This gear wheel takes the first reduction from a small servo motor in the elbow of a welding robot. It turns a 12 mm shaft at up to 900 rpm and passes 5 N m at peak. The drive reverses constantly, and any rocking on the shaft shows up at the torch.

Take the front face of the shaft's rear bearing as zero. That bearing's inner ring reaches 15.8 mm diameter and its outer ring starts at 20.2 mm; a rubber seal fills the gap and stands still with the outer ring. The motor's pinion has 18 teeth of module 0.8, runs 48.8 mm away and has its teeth from 5 to 15 mm. The shaft has a key 4 mm wide from 2.5 to 12.5 mm, whose top is 7.5 mm from the axis. A loose 13 × 16 mm tube keeps the wheel back at 14.5 mm.

The round chamber is 89 mm across and holds grease. Quantity: 1,000 a year.

A centre distance of 48.8 mm with an 18-tooth pinion gives 104 teeth, 84.8 mm over the tips. That leaves 2.1 mm to the chamber wall. The wheel is turned and hobbed from 16MnCr5, then case-hardened, and its bore is ground afterwards to remove the distortion.

The teeth are 9 mm wide, from 5.5 to 14.5 mm, so they stay within the pinion's width. Behind them a 19 mm hub reaches back to the bearing. It bears on the inner ring and clears the outer one by 0.6 mm a side. A flat back face would also cover the standing seal from 15.8 to 19 mm diameter and leave it no room but the seal's own slight recess, so it could rub. The hub's back face is therefore turned down by 0.5 mm outside 15 mm diameter, so that only the inner ring is touched.

A key alone has play, and would let the wheel rock at each reversal. The bore is therefore 12.02 mm, which leaves a thin film for retaining compound. The key stays as a second hold and sets the wheel's angle; its keyway reaches 7.8 mm from the axis, 0.3 mm over the key. Chamfers at both ends of the bore help it onto the shaft.

The part in FreeCAD (millimetres):

```python
"""J4 wheel. Z runs forward along the shaft; the front face of its rear bearing, the brief's zero, is at Z = 64.5."""

import math
import FreeCAD as App
import Part
from FreeCAD import Vector


def polar(radius, angle):
    return Vector(radius * math.cos(math.radians(angle)), radius * math.sin(math.radians(angle)), 0)


J4_WHEEL = (0.8, 104, 0.06)  # module, teeth, backlash


def arc(a, b, c):
    return Part.Arc(a, b, c).toShape()


def teeth(gear):
    """Involute teeth of 20 degrees, the first on +X."""
    module, count, backlash = gear
    pitch = module * count / 2
    base, top, root = pitch * math.cos(math.radians(20)), pitch + module, pitch - 1.25 * module

    def involute(radius):
        angle = math.acos(min(base / radius, 1))
        return math.tan(angle) - angle

    def flank(radius, middle, side):
        half = (math.pi * module / 2 - backlash) / (2 * pitch) + involute(pitch) - involute(radius)
        return polar(radius, middle + side * math.degrees(half))

    step, edges = 360 / count, []
    radii = [root, root + 0.4 * (top - root), top]  # the root lies outside the base circle
    for k in range(count):
        a = k * step
        edges.append(arc(*(flank(r, a, -1) for r in radii)))
        edges.append(arc(flank(top, a, -1), polar(top, a), flank(top, a, 1)))
        edges.append(arc(*(flank(r, a, 1) for r in reversed(radii))))
        edges.append(arc(flank(root, a, 1), polar(root, a + step / 2), flank(root, a + step, -1)))
    return Part.Face(Part.Wire(edges))


COUNTER_BEARING = (12, 24, 6)  # 6901
WHEEL_TEETH, WHEEL_KEYWAY = (70, 79), (4, 7.8)
WHEEL_BORE = COUNTER_BEARING[0] + 0.02  # bonded with retaining compound, so that it doesn't rock on its key as the drive reverses

rim = teeth(J4_WHEEL)
rim.translate(Vector(0, 0, WHEEL_TEETH[0]))
rim = rim.extrude(Vector(0, 0, WHEEL_TEETH[1] - WHEEL_TEETH[0]))

# the step outside 15 mm keeps the hub off the bearing's standing seal
collar = Part.makeCylinder(15 / 2, 0.5, Vector(0, 0, 64.5))
hub = Part.makeCylinder(19 / 2, WHEEL_TEETH[0] - 65, Vector(0, 0, 65))
gear = rim.fuse([hub, collar]).removeSplitter()

# bore, chamfered at both ends
profile = [(0, 64.5), (12.6, 64.5), (WHEEL_BORE, 64.8), (WHEEL_BORE, WHEEL_TEETH[1] - 0.3),
           (12.6, WHEEL_TEETH[1]), (0, WHEEL_TEETH[1]), (0, 64.5)]
bore = Part.Face(Part.makePolygon([Vector(d / 2, 0, z) for d, z in profile]))
bore = bore.revolve(Vector(0, 0, 0), Vector(0, 0, 1), 360)
gear = gear.cut(bore)

width, reach = WHEEL_KEYWAY
keyway = Part.makeBox(reach, width, 40, Vector(0, -width / 2, 50))
gear = gear.cut(keyway)

result = gear.removeSplitter()
Part.show(result)
```
